Shield the near side of a robot's elbow from metal splash. Coordinates: x forward and z up from the elbow axis, y outward from the arm's middle plane.

Two motors, 130 square, lie along x from −53 to 155, centred at y = 67, z = 158 and 292. Their power plugs are at x = 67 and their encoder plugs at x = −32, reaching out to y = 178. The encoder plugs are angled, and their cable ends point backward to x = −73. A third motor, 174 square, lies along the elbow axis and ends at y = 168. Its plugs point backward at z = 0: the power plug, at y = 48, reaches x = −144, and the encoder plug, at y = 147, reaches x = −104. Cables leave all the plugs and need space to bend.

The housing has two milled pads for the cover, 27 mm square, facing outward at y = 140, with M6 threads at x = 205, z = 110 and 250. The third motor has free M8 eyebolt threads underneath, at x = 0, z = −87, y = 3 and 98. The elbow swings at up to 105°/s. One per robot, 1,500 robots a year.

The cover hangs from one edge, by the housing's threads at the front. A wall stands 110 mm off the pads on a 26 mm foot and carries the face at y = 250. That leaves 70 mm between the plugs and the sheet for cables.

With its flange, the rear edge reaches x = −154 from z = −28 to 90, which is 10 mm behind the third motor's power plug. If it ended at x = −111, 33 mm of that plug would be open to splash. Above, the edge slopes forward to a corner at x = −80, z = 293, and so still shields the upper motor's encoder plug and its cable end. With that corner at x = −28, the cable end would stand out 38 mm behind it.

It is one piece of 2 mm DC01, laser-cut, bent and powder-coated, about 2.8 kg. The face spans 336 by 386 mm. Flanges 46 mm deep along its three rear edges stiffen the free side and turn away some splash from behind. The cut edges are broken 0.3 mm with a brush. The upper front corner is notched.

Weak points remain. The third motor's lowest 59 mm are uncovered. The upper motor's top rear corner is bare, and the notch bares its front 31 mm above z = 300. And the face reaches over 350 mm behind two screws, so it should be checked for shaking at full speed. If it shakes, a stay to the M8 thread under the third motor, at y = 98, can hold the free side.

The model, in CadQuery:

```python
"""Elbow cover.

The model lies on its outer face: x runs backward and y up from the elbow axis, and z inward from the brief's y = 250.
The outline HOOD is in these axes too. The pads, the screws and HOOD_SIDE are in the elbow's own, whose Y runs against the brief's y.
"""

from math import sqrt
import cadquery as cq

EDGE_BREAK = 0.3
CLEARANCE = 6.6
COVER_THICK = 2
ELBOW_NEAR = -136
HOOD_PAD = ELBOW_NEAR - 4
HOOD_BOLTS = [(205, z) for z in (110, 250)]
HOOD_SIDE = -250
# The rear corners lie behind the third motor's power plug, and behind the cable end of the upper motor's encoder plug
HOOD = [(-186, -28), (150, -28), (150, 90), (80, 293), (-62, 358), (-124, 358), (-124, 300), (-186, 300)]
CORNER = 5
LIP = 42
FOOT = 26

# Bends have an inside radius of the sheet's thickness
INNER, OUTER = COVER_THICK, 2 * COVER_THICK
INNER_MID, OUTER_MID = INNER / sqrt(2), OUTER / sqrt(2)


def hinge_line(edge):
    """A work plane at the end of an edge's flange, x outward and y up, and the flange's width."""
    a, b = cq.Vector(*HOOD[edge]), cq.Vector(*HOOD[(edge + 1) % len(HOOD)])
    along = (a - b).normalized()
    outward = cq.Vector(0, 0, 1).cross(along)
    return cq.Workplane(cq.Plane(b + along * 0.5, outward, along)), (a - b).Length - 1


def lip(edge):
    """A plain flange along the whole of an edge."""
    plane, wide = hinge_line(edge)
    return (
        plane.moveTo(0, 0)
        .threePointArc((OUTER_MID, OUTER - OUTER_MID), (OUTER, OUTER))
        .lineTo(OUTER, OUTER + LIP)
        .lineTo(INNER, OUTER + LIP)
        .lineTo(INNER, OUTER)
        .threePointArc((INNER_MID, OUTER - INNER_MID), (0, COVER_THICK))
        .close()
        .extrude(wide)
    )


def footed(edge):
    """A flange that ends in a foot, bent outward."""
    plane, wide = hinge_line(edge)
    top = HOOD_PAD - HOOD_SIDE
    x, y = OUTER + INNER, top - OUTER  # the foot's bend axis
    return (
        plane.moveTo(0, 0)
        .threePointArc((OUTER_MID, OUTER - OUTER_MID), (OUTER, OUTER))
        .lineTo(OUTER, y)
        .threePointArc((x - INNER_MID, y + INNER_MID), (x, y + INNER))
        .lineTo(x + FOOT, y + INNER)
        .lineTo(x + FOOT, top)
        .lineTo(x, top)
        .threePointArc((x - OUTER_MID, y + OUTER_MID), (INNER, y))
        .lineTo(INNER, OUTER)
        .threePointArc((INNER_MID, OUTER - INNER_MID), (0, COVER_THICK))
        .close()
        .extrude(wide)
    )


piece = (
    cq.Workplane("XY")
    .polyline(HOOD)
    .close()
    .extrude(COVER_THICK)
    .edges("|Z")
    .edges(cq.selectors.BoxSelector((-125, 299, -1), (-123, 359, COVER_THICK + 1)))
    .fillet(CORNER)
)
for k in (1, 2, 3):
    piece = piece.union(lip(k))
piece = piece.union(footed(7).edges("|Z").edges("<X").fillet(CORNER))

screw_holes = (
    cq.Workplane("XY", origin=(0, 0, HOOD_PAD - HOOD_SIDE - COVER_THICK))
    .pushPoints([(-x, y) for x, y in HOOD_BOLTS])
    .circle(CLEARANCE / 2)
    .extrude(COVER_THICK)
)
piece = piece.cut(screw_holes)

# Break the long edges of every rim
result = (
    piece.faces()
    .filter(lambda face: any(abs(edge.Length() - COVER_THICK) < 0.01 for edge in face.Edges()))
    .edges()
    .filter(lambda edge: edge.Length() > COVER_THICK + 0.01)
    .chamfer(EDGE_BREAK)
)
```
